Steers a model warship from the centre line, behind two screws. Datum: the stock's axis, with heights above the keel.
- The stock is 4 mm brass rod. It enters the blade from above, down to z = 29.
- The stock's tube begins at z = 53.2, and the hull's bottom lies at z = 56 or more over the blade.
- Nothing may reach below the keel. The screw hubs end 37 mm ahead of the axis, and the ship's stern lies 83 mm behind it.
- The blade swings 45 degrees each way, in a race of up to 3.4 m/s.
- Club rules leave this blade 23 cm² at most.
- The servo is shared with two more rudders, so the turning effort should stay low.
- Fresh water and weed; two a year.

Area turns the ship and the rule caps it, so I use most of the allowance: 48 mm long at the top, 45 mm at the foot and 44 mm deep, about 20 cm².

Of the top edge, 12 mm lies ahead of the stock, a quarter of the length. The water on that part helps to turn the blade and spares the servo. The blade reaches from z = 9 to 53: its top stays under the stock's tube, and its foot stays clear of the ground.

Brass sheet of 1.5 mm solders to the stock and doesn't rust. A flat blade is enough at this size, so a laser cuts it whole. A slot 4.1 mm wide and 24 mm deep takes the stock, which gives two long soldered seams instead of a butt joint. The corners are rounded to 3 mm, so they catch less weed and don't cut hands.

CAD program (FreeCAD, mm):

```python
"""Main rudder blade. Flat: X aft of the stock, Y the ship's z."""

import FreeCAD as App
import Part
from FreeCAD import Vector

MAIN_BLADE = (12, 36, 44)
RUDDER_T = 1.5
RUDDER_FOOT = 9
STOCK_IN = 24
STOCK_D = 4


def board(points, thickness, radius=0):
    """A flat piece through the points, its corners rounded."""
    outline = Part.makePolygon([Vector(x, y, 0) for x, y in [*points, points[0]]])
    plate = Part.Face(outline).extrude(Vector(0, 0, thickness))
    if radius:
        corners = [e for e in plate.Edges if abs(e.CenterOfMass.z - thickness / 2) < 1e-6]
        plate = plate.makeFillet(radius, corners)
    return plate


def rudder_top(blade):
    return RUDDER_FOOT + blade[2]


blade = MAIN_BLADE

ahead, behind, _ = blade
top = rudder_top(blade)
plate = board([(2 - ahead, RUDDER_FOOT), (behind - 1, RUDDER_FOOT), (behind, top), (-ahead, top)], RUDDER_T, 3)

slot_w = STOCK_D + 0.1
slot = Part.makeBox(slot_w, 2 * STOCK_IN, RUDDER_T + 2, Vector(-slot_w / 2, top - STOCK_IN, -1))

result = plate.cut(slot)
Part.show(result)
```
